Crates enter and leave the washer through a mouth 1,380 mm wide. I'd like a curtain there that keeps the spray in and lets a plastic crate of only 1.3 kg push through.

All heights are below the line of its fixing screws. The curtain hangs on a rail 1,336 mm long, with M6 threads in the middle and at 320 and 640 mm to each side, and a bar 25 mm high clamps it there. The belt runs 357 mm below the screws. The tallest load is 220 mm high, so its top passes at 137 mm.

Two side guides run through the mouth, 570 to 590 mm from the middle, with their tops at 248 mm. They are sometimes set further in, and the curtain is then lifted over them by hand.

It meets alkaline wash water at 65 °C and is hosed down daily. Two per machine make 80 a year.

A light crate must open the curtain, so it has to be soft and divided. I cut it by laser from 2 mm silicone sheet, which stays flexible at 65 °C.

Twenty-one slits at 60 mm pitch make the strips. One weighs about 35 g (60 × 246 × 2 mm at 1.2 g/cm³). A crate 400 mm wide lifts about seven of them, 0.25 kg against its own 1.3 kg.

The slits begin 92.5 mm below the screws, 45 mm above the tallest load, so the strips bend freely over it. Each slit ends in a 7 mm hole, which keeps it from tearing on.

Within 540 mm of the middle the strips hang to 338.5 mm, 19 mm clear of the belt. Further out they end 5 mm above the guides and don't lie on them.

The sheet is as wide as its rail, 1,336 mm. Its top edge stands 13 mm above the screws, so the clamp bar grips it over its full height.

CAD program (build123d, mm):

```python
"""End curtain."""

from build123d import *

T = 1.5  # sheet of the lintel that carries the rail
TABLE_Z = 1000
ROOF_Z = 1460
PORTAL_FACE = 108
CURTAIN_HALF, CURTAIN_T, CURTAIN_TOP, STRIP_PITCH = 668, 2, 13, 60
SLIT_X, SLIT_Z, SLIT_W, CURTAIN_HOLE = [k * STRIP_PITCH for k in range(-10, 11)], 1246, 1.5, 7
CURTAIN_FREE = 9 * STRIP_PITCH  # the strips beyond this end above the guides
CURTAIN_SCREWS = [k * 320 for k in range(-2, 3)]
CURTAIN_RAIL_H = 30
END_CURTAIN_Z = ROOF_Z - PORTAL_FACE + T - CURTAIN_RAIL_H / 2
GUIDE_Z = 1070
GUIDE_H = 40


def across(y=0):
    """The plane at y, with x and z as its own axes; its normal points to -y."""
    return Plane.XZ.offset(-y)


def slab(x0, x1, y0, y1, z0, z1, mode=Mode.ADD):
    with Locations(((x0 + x1) / 2, (y0 + y1) / 2, (z0 + z1) / 2)):
        Box(abs(x1 - x0), abs(y1 - y0), abs(z1 - z0), mode=mode)


def boss(plane, d, length, at=((0, 0),), bore=0, mode=Mode.ADD):
    with BuildSketch(plane) as s:
        with Locations(*at):
            Circle(d / 2)
            if bore:
                Circle(bore / 2, mode=Mode.SUBTRACT)
    extrude(s.sketch, amount=length, dir=plane.z_dir, mode=mode)


def drill(plane, d, depth, at=((0, 0),)):
    boss(plane, d, depth, at, mode=Mode.SUBTRACT)


def pad(plane, w, h, length, r=0, at=((0, 0),), wall=0, mode=Mode.ADD):
    with BuildSketch(plane) as s:
        with Locations(*at):
            RectangleRounded(w, h, r) if r else Rectangle(w, h)
            if wall:
                Rectangle(w - 2 * wall, h - 2 * wall, mode=Mode.SUBTRACT)
    extrude(s.sketch, amount=length, dir=plane.z_dir, mode=mode)


def window(plane, w, h, depth, r=0, at=((0, 0),)):
    pad(plane, w, h, depth, r, at, mode=Mode.SUBTRACT)


screw_z = END_CURTAIN_Z

hem, short, slit = TABLE_Z - screw_z, GUIDE_Z + GUIDE_H / 2 + 5 - screw_z, SLIT_Z - screw_z
face = across(CURTAIN_T)
with BuildPart() as p:
    slab(-CURTAIN_HALF, CURTAIN_HALF, 0, CURTAIN_T, short, CURTAIN_TOP)
    slab(-CURTAIN_FREE, CURTAIN_FREE, 0, CURTAIN_T, hem, short)
    window(face, SLIT_W, slit - hem, CURTAIN_T, at=[(x, (slit + hem) / 2) for x in SLIT_X])
    drill(face, CURTAIN_HOLE, CURTAIN_T, [(x, slit) for x in SLIT_X] + [(x, 0) for x in CURTAIN_SCREWS])

result = p.part
```
